- Case for the order screen on the outside of an ice cream kiosk, where every customer leans on it.
- Datum: the middle of the glass's front face, depth counted to the rear.
- Touch computer: glass 178.6 x 272.6 x 3 with rounded corners, to sit flush and be bonded round its edge. The body behind is 156 x 242 and ends 11 deep; cables and plugs need 7 more.
- Bracket behind: four M4 screws on a 75 mm square, put in from the rear. The cable comes through the centre in a 12 mm bush.
- At most 30 deep, 200 wide and 300 high.
- Load: 100 N on the glass; sticky fingers, cleaner, knocks.
- 120 a year.

For 120 cases a year a die casting tool doesn't pay, and a folded box has open corners where fingers touch. So the case is milled from 6061 plate and anodised, which stands up to neutral cleaner, but not to strong alkali or acid.

It measures 184 x 278 x 22. The first pocket, 179 x 273 and 3.2 deep, takes the glass with 0.2 mm all round and 0.2 mm of glue under it. At 3 deep it would leave no depth for the glue, and the glass would stand 0.2 mm proud. The second, 170 x 264, leaves a 4.5 mm ledge to bond the glass to, and goes on to 19 deep: 8 mm behind the computer for cables. Its corners have a 7 mm radius, so a stout cutter reaches the floor.

The floor is 3 mm, enough for press-in M4 nuts in four 5.4 mm holes. The screws can then be driven from behind with the glass already bonded. The front 10 mm of the outside is set back by 0.5, which draws a line round the case, and its front edge has a 0.8 mm chamfer.

CAD program (build123d, mm):

```python
"""Tablet housing. The origin is the middle of the glass's front face; +z looks at the customer, so depths are negative."""

from dataclasses import dataclass
from types import SimpleNamespace as Sizes
from build123d import *

PITCH = {3: 0.5, 4: 0.7, 5: 0.8, 6: 1, 8: 1.25}
SUNK = 0.1  # countersunk heads lie this far under the face
CLINCH_HOLE = 5.4
BUSH_HOLE = 12
TABLET = Sizes(w=184, h=278, t=22, r=14, x=411, y=-102, z=871, tilt=26, screen=(140, 222))
BELOW = (Align.CENTER, Align.CENTER, Align.MAX)


def square_of(w, h=None):
    return [(u * w / 2, v * (h or w) / 2) for u in (-1, 1) for v in (-1, 1)]


@dataclass
class Holes:
    """Like holes. kind: drilled, reamed or tapped; sink: a countersink's diameter; counter: a counterbore's diameter and depth."""
    places: list
    d: float
    depth: float
    kind: str = "drilled"
    blind: bool = False
    sink: float = 0
    counter: tuple = ()

    @property
    def drilled_depth(self):
        return self.depth + 3 * PITCH[self.d] * (self.kind == "tapped" and self.blind) if self.d in PITCH else self.depth

    def seats(self):
        """Where the screws' heads bear."""
        return [p * Pos(Z=-(self.counter[1] if self.counter else SUNK * bool(self.sink))) for p in self.places]

    def threads(self):
        return [{"male": False, "d": self.d, "pitch": PITCH[self.d], "from": p.position, "to": (p * Pos(Z=-self.depth)).position} for p in self.places]


def drill(*patterns):
    """Cuts hole patterns into the part that is being built."""
    for h in patterns:
        with Locations(*h.places):
            Cylinder(h.d / 2, h.depth, align=BELOW, mode=Mode.SUBTRACT)
            if h.drilled_depth > h.depth:
                Cylinder((h.d - PITCH[h.d]) / 2, h.drilled_depth, align=BELOW, mode=Mode.SUBTRACT)
            if h.sink:
                Cone(h.d / 2 - 0.2, h.sink / 2, (h.sink - h.d) / 2 + 0.2, align=BELOW, mode=Mode.SUBTRACT)
            if h.counter:
                Cylinder(h.counter[0] / 2, h.counter[1], align=BELOW, mode=Mode.SUBTRACT)


def oblong(w, h, r=0, holes=(), at=(0, 0)):
    """A sketch of a rectangle; holes are (x, y, diameter)."""
    with BuildSketch() as sketch:
        with Locations(at):
            RectangleRounded(w, h, r) if r else Rectangle(w, h)
        for x, y, d in holes:
            with Locations((x, y)):
                Circle(d / 2, mode=Mode.SUBTRACT)
    return sketch.sketch


def on_top(points, z):
    return [Pos(x, y, z) for x, y in points]


TABLET_RIM, TABLET_GLASS, TABLET_LEDGE, TABLET_FLOOR = 2.5, 3, 7, 3
TABLET_GLUE = 0.2  # the layer between ledge and glass
TABLET_SEAM = Sizes(z=10, step=0.5, bevel=0.8)  # the line round its side, and the bright edge round the glass
VESA = square_of(75)
TABLET_HOLES = [Holes(on_top(VESA, TABLET_FLOOR - TABLET.t), CLINCH_HOLE, TABLET_FLOOR), Holes([Pos(Z=TABLET_FLOOR - TABLET.t)], BUSH_HOLE, TABLET_FLOOR)]


def tablet_outline(inset):
    return oblong(TABLET.w - 2 * inset, TABLET.h - 2 * inset, max(TABLET.r - inset, 7))


with BuildPart() as part:
    extrude(tablet_outline(TABLET_SEAM.step), -TABLET_SEAM.z)
    chamfer(part.edges().group_by(Axis.Z)[-1], TABLET_SEAM.bevel)
    extrude(Plane.XY.offset(-TABLET_SEAM.z) * tablet_outline(0), TABLET_SEAM.z - TABLET.t)
    extrude(tablet_outline(TABLET_RIM), -TABLET_GLASS - TABLET_GLUE, mode=Mode.SUBTRACT)
    extrude(tablet_outline(TABLET_LEDGE), TABLET_FLOOR - TABLET.t, mode=Mode.SUBTRACT)
    drill(*TABLET_HOLES)

result = part.part
```
